At each end of the cart's removable deck plate we need a seat that holds it up and holds it down. Take the line of the plate's two end screws as datum: M6, 187 mm either side of the centre. A frame cross tube stands 18 mm outward of this line. At one end of the deck a second tube stands 8 mm inward; at the other end that side is open. The long frame tubes are 437 mm apart. All are mild steel.

The plate's underside is 3.5 mm below the top of the outward tube, and the plate reaches 13 mm past the screw line. With crates set down on one end, 981 N can bear on the seat. The plate comes off at every battery service, so the screws see frequent use. 300 a year.

The seat is a flat S235 strip, 437 x 26 x 6 mm, that fills the space between the tubes and is welded to them. The same strip serves both ends.

The open end is the hard case, since the strip there hangs from its outer edge. If 981 N bears on the inner edge, 26 mm out, and only 100 mm of length takes it, the stress is 981 x 26 / 600 = 43 MPa.

The 6 mm thickness also gives the M6 screws six full turns of thread without loose nuts. The strip is laser-cut, but its two holes are drilled and tapped in a jig on the welded frame. Weld pull then cannot shift them away from the plate's holes.

The model, in build123d:

```python
"""Deck ledge. About the line of its screws; +y points out from under the deck plate."""

from build123d import *

LENGTH = 1120
WIDTH = 500
TOWER = 240
SHEET = 1.5
END, SIDE = LENGTH / 2, WIDTH / 2
TOWER_Y = TOWER - END
PLATE_SCREWS = (374, 317)
PLATE_Y = (TOWER_Y + END) / 2
TUBE = 30
LEDGE_T = 6
RAIL_X = SIDE - SHEET - TUBE / 2
SPAN = 2 * RAIL_X - TUBE
WHEEL_ARCH = 210
RAIL_FROM = TOWER_Y - SHEET
FRAME_POSTS_Y = (RAIL_FROM + TUBE / 2, -(WHEEL_ARCH + TUBE) / 2, (WHEEL_ARCH + TUBE) / 2, 470)
POSTS = (140, 348)
CUT = Mode.SUBTRACT


def pair(apart, x=0, y=0):
    return [(x - apart / 2, y), (x + apart / 2, y)]


def block(x0, x1, y0, y1, z0, z1, mode=Mode.ADD):
    with Locations(((x0 + x1) / 2, (y0 + y1) / 2, (z0 + z1) / 2)):
        Box(abs(x1 - x0), abs(y1 - y0), abs(z1 - z0), mode=mode)


def rounds(points, d, z0, z1, mode=Mode.ADD, plane=Plane.XY):
    """Cylinders square to a plane, from z0 to z1: bosses, or with CUT, holes."""
    with Locations(*[plane.location * Pos(x, y, (z0 + z1) / 2) for x, y in points]):
        Cylinder(d / 2, abs(z1 - z0), mode=mode)


LEDGE_BACK, LEDGE_OUT = PLATE_SCREWS[1] - PLATE_Y - POSTS[1] / 2 - TUBE / 2, FRAME_POSTS_Y[-1] - TUBE / 2 - PLATE_Y - PLATE_SCREWS[1]

with BuildPart() as ledge:
    block(-SPAN / 2, SPAN / 2, -LEDGE_BACK, LEDGE_OUT, -LEDGE_T, 0)
    rounds(pair(PLATE_SCREWS[0]), 6, -LEDGE_T, 0, CUT)

result = ledge.part
```
